- Job: brace two upright pivot plates of a robot's suspension against each other and the floor, so that they don't lean when the wheels push fore or aft.
- Datum: ground at mid-robot; x toward this end, y across, z up, mm.
- Pivot plates: facing sides at x 112 and 164; they rise from the floor to z 163.5. From there each goes on as a neck 40 wide, on the centreline, which is welded to the frame above it: at z 183.5 on the inner plate, at about 168 on the outer.
- Floor top: z 55.5. Between x 118.5 and 157.5 only a rib 4 wide is left of it, on the centreline.
- Two motors point at each other across the centreline at x 138. Their end caps, 30 in diameter, come within 2.9 of it on either side while their axes move between z 71 and 95.
- Load: 80 N from each of two wheels, fore or aft, through pivots at z 123 and 156.
- Wet and gritty; 600 needed a year.

Only 5.8 mm is free between the two motor caps at their closest, and the brace has to stand in the middle of it. A folded or boxed section won't go in. A flat plate of 2.5 mm S235 does, with about 1.7 mm of air on each side.

It fills the whole bay, 52 mm long and 108 mm high, so it ties the pivot plates together from the floor up to their necks, beyond the upper pivots. Standing on the floor's 4 mm rib, it also stiffens the floor where the motors have cut it away. Weld beads there would use up the caps' clearance, so the plate is welded to the floor only at its two ends.

An upright slot of 80 × 28 mm opens the middle and leaves 12 mm of plate beside each pivot plate. The outline is laser-cut, with nothing to bend or drill.

The model, in FreeCAD:

```python
"""Spine. Braces two lugs (the pivot plates) against each other and the floor. Drawn flat: x along the robot from the motors' axes at x 138, y up from the ground, z through the plate, whose middle stands on the centreline."""

import math
import FreeCAD as App
import Part
from FreeCAD import Vector

BELLY_Z = 53
AXLE_Z = 76
FRAME_T = 2.5
FLOOR_Z = BELLY_Z + FRAME_T
LUG_GAP = 52
LUG_EDGE = 7.5
SPINE_WINDOW = (28, 80)
ARM_L, ARM_DROP, ARM_RISE = 62, 15, 33  # between pivots; degrees below level at rest; upper arm above the lower
OUTER_PIVOT = (97, AXLE_Z + 31)  # y, z of the lower arm's pivot on the carrier
INNER_PIVOT = (OUTER_PIVOT[0] - ARM_L * math.cos(math.radians(ARM_DROP)), OUTER_PIVOT[1] + ARM_L * math.sin(math.radians(ARM_DROP)))
LUG_TOP_Z = INNER_PIVOT[1] + ARM_RISE + LUG_EDGE

spine = Part.makeBox(LUG_GAP, LUG_TOP_Z - FLOOR_Z, FRAME_T, Vector(-LUG_GAP / 2, FLOOR_Z, 0))

r = SPINE_WINDOW[0] / 2
middle = (FLOOR_Z + LUG_TOP_Z) / 2
low = middle - SPINE_WINDOW[1] / 2 + r
high = middle + SPINE_WINDOW[1] / 2 - r
window = Part.Wire([
    Part.LineSegment(Vector(r, low, 0), Vector(r, high, 0)).toShape(),
    Part.Arc(Vector(r, high, 0), Vector(0, high + r, 0), Vector(-r, high, 0)).toShape(),
    Part.LineSegment(Vector(-r, high, 0), Vector(-r, low, 0)).toShape(),
    Part.Arc(Vector(-r, low, 0), Vector(0, low - r, 0), Vector(r, low, 0)).toShape(),
])
spine = spine.cut(Part.Face(window).extrude(Vector(0, 0, FRAME_T)))

result = spine
Part.show(result)
```
